The rear guard of a robot cell is a welded frame with one large clear pane on its outside. Two upright members divide the frame and support the pane between its ends.

- Each stands between a low rail and a top rail, 735 mm apart. Both are 30 mm deep, and the pane lies flat on their outer faces.
- Short 30 mm rails butt on both sides, centred 368 mm above the low rail.
- The pane is held by M4 screws, 16 mm long with captive washers, on the member's middle line, 80, 250, 485 and 655 mm above the low rail. They are undone from outside, and the inside can't be reached.
- A person may lean on the pane with 200 N at mid-height.
- Indoor use, in a moulding shop. 80 members a year.

The member must lie flush with 30 mm rails, so it is 30 mm square tube. With a 2 mm wall, a 200 N push at mid-span gives 200 × 735 / 4 = 36,750 N mm. Over a section modulus of about 1,900 mm³ that is 19 MPa, a small part of S235's 235 MPa.

It is sawn square to 735 mm and welded between the rails.

A 2 mm wall holds fewer than three turns of an M4 thread, and a loose nut can't be held inside. The outer wall therefore has four 6 mm holes for blind rivet nuts, at the pane's screw heights. Their mouths are chamfered, so that the nuts' small countersunk heads sit flush and the pane lies flat. The nuts are set after welding and painting, which would otherwise clog their threads.

CAD program (FreeCAD, mm):

```python
"""Back mullion."""

import FreeCAD as App
import Part
from FreeCAD import Vector

RIVET_NUT = {4: (6, 3, 9)}  # hole, start of the thread, length as set
LEAD_IN = 0.5

GUARD = (30, 2, 3)  # square tubes: side, wall, corner radius
BAR = GUARD[0]
GUARD_TOP = 1805
LOW_RAIL_Z = 1025
PANE_Z = (1120, 1290, 1525, 1695)
UNDER_TOP_RAIL, OVER_LOW_RAIL = GUARD_TOP - BAR, LOW_RAIL_Z + BAR / 2


def rounded_bar(side, radius, length):
    """A square bar along z with rounded corners."""
    box = Part.makeBox(side, side, length, Vector(-side / 2, -side / 2, 0))
    corners = [e for e in box.Edges if e.BoundBox.ZLength > length / 2]
    return box.makeFillet(radius, corners)


def nut_hole(d, depth, point):
    """A hole for a rivet nut of size d, with a lead-in, going in from the +Y face."""
    r = RIVET_NUT[d][0] / 2
    inwards = Vector(0, -1, 0)
    lead_in = Part.makeCone(r + LEAD_IN, r, LEAD_IN, point, inwards)
    bore = Part.makeCylinder(r, depth - LEAD_IN, point + inwards * LEAD_IN, inwards)
    return lead_in.fuse(bore)


side, wall, radius = GUARD
length = UNDER_TOP_RAIL - OVER_LOW_RAIL

piece = rounded_bar(side, radius, length).cut(rounded_bar(side - 2 * wall, radius - wall, length))
for z in PANE_Z:
    piece = piece.cut(nut_hole(4, wall, Vector(0, side / 2, z - OVER_LOW_RAIL)))

result = piece.removeSplitter()
Part.show(result)
```
